This is the fixed frame of a hand-cranked rotary table, used flat or upright on a milling machine. We need 1,500 a year. Datum: platter axis on the base plane; x points to the crank, y to the upright side.

- Machine: M12 bolts in T-slots 50 to 60 mm apart, 14 mm keys; upright mounting plane at y = 100.
- Platter: 150 mm diameter, underside at z = 53.
- Spindle: 36 mm; its 50 mm retaining plate bears upward at z = 12; the screw heads under its flange reach down to z = 40, over the boss.
- Worm wheel: 92 mm diameter; its screw heads reach down to z = 21.
- Worm: 22 mm diameter, along x at y = 55, z = 33 in mesh; its inner end is at x = -14.
- Worm sleeve: 30 mm, along x at y = 55, z = 30; 34.2 mm flange seated at x = 84.4; M36 x 1.5 ring from x = 97.
- Sleeve screws: M6 from above at x = 77; M4 from +y at x = 81, z = 22.
- Oiler: 6 mm, above the sleeve at x = 68, y = 52.
- Clamps: M8 at radius 82.5, at -20° and 160°.
- Pointer plate: radius 75.5, M4 screws at -59.5° and -44.5°, z = 37.
- Loads: 1,000 N down when flat, 500 N at z = 136 when upright, 30 N m; chips and coolant.

The frame needs a wearing face, stiffness and a closed gear space in one piece, so it is sand cast in grey iron, stress relieved and then machined. Outside faces have 1° draft, and the main machined faces carry at least 2.5 mm of stock. Only the worm housing's end face is drawn without draft; the pattern must have 1° there too, and the face's 3.5 mm of stock has room for it.

The platter runs on a flat ring from radius 58 to 75 mm, grooved for oil. At 1,000 N it sees about 0.16 MPa. Inside it, a boss gives the spindle 26 mm of honed bore, and a 54 mm recess below takes the retaining plate. The gear room's floor lies at 18 mm, 3 mm under the wheel's screw heads, with two tapped drain holes.

The worm housing has a 22.5 mm radius and a flat top at 52 mm, which leaves 7 mm over the sleeve and 4 mm over the M36 thread.

For flat use there is a forked lug with a 16 mm slot, and a pocket in the foot for a strap clamp. The foot is 15.5 mm thick at its nut seats and has two 14 mm slots. The seats are milled to y = 84.5 and lie flat from 37 mm either side of the axis. At 50 mm T-slot spacing the 25 mm collar nuts reach in to 37.5 mm, so they seat fully, and the 18 mm high nuts clear the platter by about 2 mm. A 20 mm foot would suit them only from about 58 mm spacing: at 50 mm the hollow in front of it would take about 8 mm of each nut's seat, and the nuts would touch the platter. Upright, the 500 N load bends the foot at its bolts by 500 x (136 - 64.5) = 36 N m; the iron beside the slots alone would see about 36 MPa, which grey iron bears easily. Keyways cross both mounting faces.

CAD program (CadQuery, mm):

```python
"""Body."""

import math
import cadquery as cq

PITCH = {3: 0.5, 4: 0.7, 5: 0.8, 6: 1, 8: 1.25, 36: 1.5}  # ISO metric coarse; M36 is fine
CORE = {3: 2.5, 4: 3.3, 5: 4.2, 6: 5, 8: 6.8, 36: 34.5}
STOCK, DRAFT, CAST_R = 2.5, 1, 3
DRUM_R, RING_Z = 76, 53
FLANGE_R, FLANGE_Z = 80, 15
FORK_W, FORK_Y, FORK_SLOT_W, FORK_BOLT_Y = 63, -102, 16, -89.5
FORK_SEAT_W, FORK_SEAT_Y, FORK_SEAT_Z = 26, -90.5, 13.5  # for a DIN 6331 collar nut M12
BLOCK_W, DECK_Z = 151, 52
FOOT_Y, FOOT_T, FOOT_Z, FOOT_SWEEP_R, FOOT_EDGE = 100, 15.5, 78, 92, 1.5
FOOT_SLOT_X, FOOT_SLOT_Z, FOOT_SLOT_L, FOOT_SLOT_W = 55, 64.5, 25, 14  # for M12 bolts
FOOT_SEAT_X, FOOT_SEAT_Z, FOOT_SEAT_W, FOOT_SEAT_STOCK = 33, 50.5, 12, 1.5  # milled behind the slots, for DIN 6331 collar nuts M12
STRAP_W, STRAP_H, STRAP_Z, STRAP_DEEP, STRAP_R = 40, 18, 18, 14, 6.5  # a strap clamp in this pocket holds the foot's end down
HOUSING_R, HOUSING_X = 22.5, 97
LUG_ANGLES, LUG_W, LUG_R, LUG_Z = (-20, 160), 26, 91, 37
ROOM_R, ROOM_Z, BOSS_R, BOSS_Z = 58, 18, 27, 39  # gear room and bearing boss
WELL_R, WELL_Z, FLUTE_D, FLUTE_DEEP = 25, 38, 10, 0.6  # oil well on the boss, and oil flute down its bore
PLUG_R = 42
PLUG_ANGLES = (20, 160)
RECESS_D, RECESS_Z = 54, 12  # for the retaining plate
POCKETS, POCKET_Z = [(-48, 74, 32, 32), (46, 84, 40, 14)], 24  # x, y, length, width under the deck
OIL_R = 66
OIL_GROOVE_DEEP = 1
SPILL_DEEP = 0.8
KEYWAY_W, KEYWAY_DEEP, KEY_THREAD = 14, 3, 7
BASE_KEYS_Y, FOOT_KEYS_Z = (-60, 80), (9.5, 45)
OILER_D = 6
OILER_X = 68
OILER_Y = 52
SPINDLE_D = 36
MODULE = 1
TEETH = 90
WORM_PITCH_D = 20
AXIS_Y = (MODULE * TEETH + WORM_PITCH_D) / 2
SLEEVE_Z = 30
SLEEVE_D = 30
SOCKET_D = 36
SOCKET_DEEP = 12.6
SOCKET_THREAD = 10.3
BORE_END_X = -18
STOP_X = 81
STOP_DROP = 8
STOP_D = 4
STOP_SEAT = 21.5
STOP_SEAT_D = 10
STOP_THREAD = 12
LOCK_X = 77
CLAMP_R = 82.5
INDEX_ANGLE = -52
INDEX_R = 75.5
INDEX_Z = 37
INDEX_SEAT_ARC, INDEX_SEAT_W, INDEX_SEAT_Z = 32, 10, 26
INDEX_SCREW_ARC = 7.5
INDEX_SCREW_L = 8


def polar(r, angle):
    return r * math.cos(math.radians(angle)), r * math.sin(math.radians(angle))


def radial(angle, r, z):
    """A place on a round face, with z pointing outward."""
    return cq.Plane(origin=(*polar(r, angle), z), xDir=(0, 0, 1), normal=(*polar(1, angle), 0))


def drill_depth(d, thread):
    return thread + 2 * PITCH[d]


def tapped(plane, d, thread):
    """A blind thread with its core hole, open at z = 0 of the plane."""
    core = cq.Workplane(plane).circle(CORE[d] / 2).extrude(-drill_depth(d, thread))
    return cq.Workplane(plane).workplane(offset=1).circle(d / 2).extrude(-thread - 1).union(core)


def make_drum():
    """Base flange with the forked lug, drum and clamp lugs."""
    top, lean = RING_Z + STOCK, math.tan(math.radians(DRAFT))
    w, s = FORK_W / 2, FORK_SLOT_W / 2
    corner_r, neck_r, mouth_r = 6, 10, 2
    neck_y = -math.sqrt((FLANGE_R + neck_r) ** 2 - (w + neck_r) ** 2)
    k = FLANGE_R / (FLANGE_R + neck_r)
    neck = ((w + neck_r) * k, neck_y * k)  # where the neck's round meets the flange
    flange = (
        cq.Workplane("XY", origin=(0, 0, -STOCK))
        .moveTo(*neck)
        .threePointArc((0, FLANGE_R), (-neck[0], neck[1]))
        .tangentArcPoint((-w, neck_y), relative=False)
        .lineTo(-w, FORK_Y + corner_r)
        .tangentArcPoint((-w + corner_r, FORK_Y), relative=False)
        .lineTo(-s - mouth_r, FORK_Y)
        .tangentArcPoint((-s, FORK_Y + mouth_r), relative=False)
        .lineTo(-s, FORK_BOLT_Y)
        .tangentArcPoint((s, FORK_BOLT_Y), relative=False)
        .lineTo(s, FORK_Y + mouth_r)
        .tangentArcPoint((s + mouth_r, FORK_Y), relative=False)
        .lineTo(w - corner_r, FORK_Y)
        .tangentArcPoint((w, FORK_Y + corner_r), relative=False)
        .lineTo(w, neck_y)
        .tangentArcPoint(neck, relative=False)
        .close()
        .extrude(STOCK + FLANGE_Z, taper=DRAFT)
        .faces(">Z").edges().fillet(1.5)
    )
    foot_r = DRUM_R + (top - FLANGE_Z) * lean
    cone = cq.Workplane(
        obj=cq.Solid.makeCone(foot_r, DRUM_R, top - FLANGE_Z, pnt=cq.Vector(0, 0, FLANGE_Z))
    ).rotate((0, 0, 0), (0, 0, 1), 90)
    drum = (
        flange.union(cone)
        .edges("%CIRCLE")
        .filter(lambda e: abs(e.Center().z - FLANGE_Z) < 0.01 and abs(e.radius() - foot_r) < 0.01)
        .fillet(1.4)
    )
    # clamp lugs
    lugs = (
        cq.Workplane("XY", origin=(0, 0, LUG_Z))
        .transformed(rotate=(0, 0, LUG_ANGLES[0]))
        .placeSketch(cq.Sketch().rect(2 * LUG_R + 0.6, LUG_W + 0.6).vertices().fillet(2.5))
        .extrude(top - LUG_Z, taper=DRAFT)
        .faces("<Z").edges().fillet(2)
    )
    return (
        drum.union(lugs)
        .edges()
        .filter(lambda e: LUG_Z - 0.1 < e.Center().z < RING_Z
                and math.hypot(e.Center().x, e.Center().y) < DRUM_R + 2)
        .fillet(CAST_R)
    )


def make_casting():
    """The body as it leaves the sand, with stock on base, both sides of the foot, ring, boss and housing."""
    top, lean = RING_Z + STOCK, math.tan(math.radians(DRAFT))

    # space above the deck, in front of the foot
    half = FOOT_Y - FOOT_T - FOOT_SEAT_STOCK
    spread = FOOT_Z * lean
    sweep = cq.Solid.makeCone(FOOT_SWEEP_R, FOOT_SWEEP_R + spread, FOOT_Z, pnt=cq.Vector(0, 0, DECK_Z))
    deck_space = (
        cq.Workplane("YZ")
        .polyline([(-half, DECK_Z), (half, DECK_Z),
                   (half + spread, DECK_Z + FOOT_Z), (-half - spread, DECK_Z + FOOT_Z)])
        .close()
        .extrude(BLOCK_W, both=True)
        .union(cq.Workplane(obj=sweep))
        .faces("<Z").edges().fillet(CAST_R)
    )

    # worm housing
    base = HOUSING_R + (SLEEVE_Z + STOCK) * lean
    housing = (
        cq.Workplane("YZ", origin=(HOUSING_X + STOCK + 1, 0, 0))
        .moveTo(AXIS_Y - base, -STOCK)
        .lineTo(AXIS_Y + base, -STOCK)
        .lineTo(AXIS_Y + HOUSING_R, SLEEVE_Z)
        .threePointArc((AXIS_Y, SLEEVE_Z + HOUSING_R), (AXIS_Y - HOUSING_R, SLEEVE_Z))
        .close()
        .extrude(-HOUSING_X / 2)
    )
    # deck and upright foot
    block = (
        cq.Workplane("XY", origin=(0, FOOT_Y / 2 + STOCK + 1.5, -STOCK))
        .rect(BLOCK_W, FOOT_Y)
        .extrude(FOOT_Z + 2 * STOCK, taper=DRAFT)
    )
    casting = (
        housing.union(block)
        .edges(cq.selectors.BoxSelector((BLOCK_W / 2 - 5, AXIS_Y - HOUSING_R - 3, 0),
                                        (BLOCK_W / 2 + 2, AXIS_Y + HOUSING_R + 3, FOOT_Z)))
        .fillet(CAST_R)
        .cut(deck_space)
    )
    casting = (
        casting.edges()
        .filter(lambda e: abs(e.Center().z - DECK_Z) < 0.01
                and BLOCK_W / 2 - 2 < abs(e.Center().x) < HOUSING_X)
        .fillet(2)
        .union(make_drum())
    )

    # gear room around the boss
    section = (
        cq.Sketch()
        .polygon([(0, top), (0, BOSS_Z + STOCK), (BOSS_R, BOSS_Z + STOCK), (BOSS_R + 1, ROOM_Z),
                  (ROOM_R - 1.5, ROOM_Z), (ROOM_R, top), (0, top)])
        .vertices("<Y").fillet(4)
    )
    room = cq.Workplane("XZ").placeSketch(section).revolve(360, (0, 0, 0), (0, 1, 0))
    casting = casting.cut(room)

    for x, y, length, width in POCKETS:
        pocket = (
            cq.Workplane("XY", origin=(x, y, -STOCK))
            .placeSketch(cq.Sketch().rect(length, width).vertices().fillet(5))
            .extrude(STOCK + POCKET_Z, taper=2 * DRAFT)
            .faces(">Z").edges().fillet(CAST_R)
        )
        casting = casting.cut(pocket)
    return casting


FOOT_TOP_X = BLOCK_W / 2 - (STOCK + FOOT_Z) * math.tan(math.radians(DRAFT))
FLUTE_X = (SPINDLE_D - FLUTE_D) / 2 + FLUTE_DEEP

body = make_casting()

# seat for the index plate
start, end = INDEX_ANGLE - INDEX_SEAT_ARC / 2, INDEX_ANGLE + INDEX_SEAT_ARC / 2
index_seat = (
    cq.Workplane("XY", origin=(0, 0, INDEX_SEAT_Z))
    .moveTo(*polar(INDEX_R, start))
    .threePointArc(polar(INDEX_R, INDEX_ANGLE), polar(INDEX_R, end))
    .tangentArcPoint(polar(INDEX_R + INDEX_SEAT_W, end), relative=False)
    .tangentArcPoint(polar(INDEX_R + INDEX_SEAT_W, start), relative=False)
    .tangentArcPoint(polar(INDEX_R, start), relative=False)
    .close()
    .extrude(RING_Z)
)
body = body.cut(index_seat)
for side in (-1, 1):
    body = body.cut(tapped(radial(INDEX_ANGLE + side * INDEX_SCREW_ARC, INDEX_R, INDEX_Z), 4, INDEX_SCREW_L + 1))

# base, foot, housing face, and top of the foot with its broken ends
body = body.intersect(
    cq.Workplane("XY").box(300, 300, FOOT_Z, centered=False).translate((HOUSING_X - 300, FOOT_Y - 300, 0))
)
body = body.cut(
    cq.Workplane("XZ", origin=(0, FOOT_Y, 0))
    .pushPoints([(-FOOT_TOP_X, FOOT_Z), (FOOT_TOP_X, FOOT_Z)])
    .polygon(4, 2 * FOOT_EDGE)
    .extrude(FOOT_T + FOOT_SEAT_STOCK)
)

# bearing ring, clamp lugs, boss with its oil well, and centre bore
body = body.cut(cq.Workplane("XY", origin=(0, 0, RING_Z)).circle(DRUM_R + 1).extrude(STOCK))
body = body.cut(
    cq.Workplane("XY", origin=(0, 0, RING_Z))
    .transformed(rotate=(0, 0, LUG_ANGLES[0]))
    .rect(2 * LUG_R + 2, LUG_W + 4 * CAST_R)
    .extrude(STOCK)
)
body = body.cut(
    cq.Workplane("XZ")
    .polyline([(0, 0), (RECESS_D / 2, 0), (RECESS_D / 2, RECESS_Z), (SPINDLE_D / 2, RECESS_Z),
               (SPINDLE_D / 2, WELL_Z), (WELL_R, WELL_Z), (WELL_R, BOSS_Z), (BOSS_R + 1, BOSS_Z),
               (BOSS_R + 1, RING_Z), (0, RING_Z)])
    .close()
    .revolve(360, (0, 0, 0), (0, 1, 0))
)

# the flute oils journal and retaining plate; the ring's groove spills on to the worm
body = body.cut(
    cq.Workplane("XY", origin=(FLUTE_X, 0, WELL_Z)).circle(FLUTE_D / 2).extrude(-(WELL_Z - RECESS_Z))
)
body = body.cut(
    cq.Workplane("XZ")
    .polyline([(OIL_R - OIL_GROOVE_DEEP, RING_Z), (OIL_R, RING_Z - OIL_GROOVE_DEEP), (OIL_R + OIL_GROOVE_DEEP, RING_Z)])
    .close()
    .revolve(360, (0, 0, 0), (0, 1, 0))
)
body = body.cut(
    cq.Workplane("XZ", origin=(0, OIL_R, RING_Z)).polygon(4, 2 * SPILL_DEEP).extrude(OIL_R - AXIS_Y)
)
body = body.cut(
    cq.Workplane("XY", origin=(0, 0, RING_Z))
    .polarArray(CLAMP_R, LUG_ANGLES[0], 360, 2)
    .circle(8 / 2)
    .extrude(-(RING_Z - LUG_Z))
)
body = body.cut(
    cq.Workplane("XY")
    .pushPoints([polar(PLUG_R, angle) for angle in PLUG_ANGLES])
    .circle(8 / 2)
    .extrude(ROOM_Z)
)

# seats for the nuts on fork and foot
body = body.cut(
    cq.Workplane("XY", origin=(0, FORK_SEAT_Y - FORK_SEAT_W / 2, FORK_SEAT_Z))
    .slot2D(2 * FORK_SEAT_W, FORK_SEAT_W, 90)
    .extrude(FLANGE_Z)
)
body = body.cut(
    cq.Workplane("XY", origin=(0, 0, FOOT_SEAT_Z))
    .pushPoints([(side * (FOOT_SEAT_X + HOUSING_X) / 2, FOOT_Y - FOOT_T - FOOT_SEAT_W / 2) for side in (-1, 1)])
    .slot2D(HOUSING_X - FOOT_SEAT_X + FOOT_SEAT_W, FOOT_SEAT_W)
    .extrude(FOOT_Z)
)

# keyways with their screw holes, the foot's bolt slots and its clamp pocket
body = body.cut(cq.Workplane("XY").box(KEYWAY_W, 300, 2 * KEYWAY_DEEP))
body = body.cut(cq.Workplane("XY", origin=(0, FOOT_Y, 0)).box(KEYWAY_W, 2 * KEYWAY_DEEP, 300))
for y in BASE_KEYS_Y:
    body = body.cut(tapped(cq.Plane((0, y, KEYWAY_DEEP), (1, 0, 0), (0, 0, -1)), 4, KEY_THREAD))
for z in FOOT_KEYS_Z:
    body = body.cut(tapped(cq.Plane((0, FOOT_Y - KEYWAY_DEEP, z), (1, 0, 0), (0, 1, 0)), 4, KEY_THREAD))
body = body.cut(
    cq.Workplane("XZ", origin=(0, FOOT_Y, 0))
    .pushPoints([(-FOOT_SLOT_X, FOOT_SLOT_Z), (FOOT_SLOT_X, FOOT_SLOT_Z)])
    .slot2D(FOOT_SLOT_L, FOOT_SLOT_W)
    .extrude(FOOT_T + 1)
)
body = body.cut(
    cq.Workplane("XZ", origin=(0, FOOT_Y, STRAP_Z + STRAP_H / 2))
    .rect(STRAP_W, STRAP_H)
    .extrude(STRAP_DEEP)
    .edges("|Y").fillet(STRAP_R)
)

# cross bore and socket for the sleeve, with holes for stop screw, lock and oiler
for d, depth in (
    (SLEEVE_D, HOUSING_X - BORE_END_X),
    (CORE[SOCKET_D], SOCKET_DEEP),
    (SOCKET_D, SOCKET_THREAD),
):
    body = body.cut(cq.Workplane("YZ", origin=(HOUSING_X, AXIS_Y, SLEEVE_Z)).circle(d / 2).extrude(-depth))
stop = (STOP_X, AXIS_Y + STOP_SEAT, SLEEVE_Z - STOP_DROP)
body = body.cut(cq.Workplane("XZ", origin=stop).circle(STOP_SEAT_D / 2).extrude(-FOOT_T))
body = body.cut(cq.Workplane("XZ", origin=stop).circle(STOP_D / 2).extrude(STOP_THREAD))
for x, y, d in ((LOCK_X, AXIS_Y, 6), (OILER_X, OILER_Y, OILER_D)):
    body = body.cut(
        cq.Workplane("XY", origin=(x, y, RING_Z)).circle(d / 2).extrude(-(RING_Z - SLEEVE_Z - SLEEVE_D / 3))
    )

result = body
```
